A 7.5 kg centrifugal pump with a 370 W motor is to be fixed to the 2 mm stainless floor of a service platform, where it must be possible to unscrew it from above. Its foot is 120 × 110 mm and 5 mm thick, with four holes for M6 on a pattern of 100 × 90 mm, and there is no access beneath the floor. The place gets wet with detergent; 20 are needed a year.

Two millimetres of floor cannot hold an M6 thread, and nuts below could not be reached. The pump therefore stands on a thick plate welded to the floor, with the threads in the plate.

Eight millimetres suits the screws: an M6 × 12 passes through the 5 mm foot and finds 7 mm of thread without touching the floor. Stainless 304 welds to the platform and needs no paint.

The plate is 130 × 130 mm. It stands out 5 mm on two sides of the foot and 10 mm on the others, so the weld runs outside the foot and the pump sits flat. Corners have a 5 mm radius, which lets the weld go round without a stop.

The outline is laser cut. The four holes are drilled and tapped in a jig on 100 × 90 mm, so that the pump's own foot drops on without fitting.

The part in CadQuery (millimetres):

```python
"""Pump pad."""

import cadquery as cq

PUMP_HOLES = (100, 90)
PUMP_PAD = (130, 130, 8)


def flat(length, width, t, d, places, radius=1):
    """A plate on z = 0 about the origin, with bores of diameter d at places."""
    return (
        cq.Workplane("XY")
        .rect(length, width)
        .extrude(t)
        .edges("|Z")
        .fillet(radius)
        .faces(">Z")
        .workplane(origin=(0, 0, t))
        .pushPoints(places)
        .hole(d)
    )


def corners(a, b):
    """The four corners of a rectangle of a x b about the origin."""
    return [(u * a / 2, v * b / 2) for u in (-1, 1) for v in (-1, 1)]


result = flat(*PUMP_PAD, 6, corners(*PUMP_HOLES), 5)
```
